Foam drags and wears when it rubs. In our suction drive a soft foam ring, 74 mm inside and 82 outside, is stuck under a fixed floor and seals against a turning plastic disc. Give it a rubbing face.

From the floor (z = 0) to the disc's flat top is 2.75 mm; the flat reaches out to a radius of 43. The foam is 3 mm thick when free and has adhesive on its lower face. It seals well when squeezed by a quarter, and then presses with 12 N. The disc turns at 70 rpm either way, and wobbles a little, which the seal must follow. Seal drag may take up to 0.2 N m from the drive. Air and disc are damp at times. Two per product, 100,000 a year.

Foam squeezed by a quarter is 2.25 mm thick. Of the 2.75 mm gap that leaves 0.5 mm for this ring.

Polyester film of that thickness suits the job. It is smooth, takes up hardly any water, and still bends enough to follow the disc's wobble with the foam behind it. With a friction of 0.3, 12 N at a mean radius of 39 mm drag with 0.14 N m, inside the 0.2 allowed. The pressure is only 12 N on 980 mm², about 0.012 MPa, so wear should be slow.

The plan copies the foam, 74 by 82 mm: all of the adhesive is covered, and none can touch the disc. It stays within the disc's flat, which ends 2 mm further out. A plain flat ring is cut from sheet on a steel-rule die, and either face may go down.

The model, in CadQuery:

```python
"""Slip ring. Here z = 0 is its lower face, which rubs on the disc, 2.75 mm below the floor."""

import cadquery as cq

SEAL_RS = (37, 41)
SLIP_T = 0.5


def make_slip_ring():
    """The seal's rubbing face, of polyester film: 12 N x 0.3 x 39 mm drag the disc with 0.14 N m."""
    return ring(2 * SEAL_RS[0], 2 * SEAL_RS[1], SLIP_T)


def ring(inside, outside, width):
    return cq.Workplane("XY").circle(outside / 2).circle(inside / 2).extrude(width)


result = make_slip_ring()
```
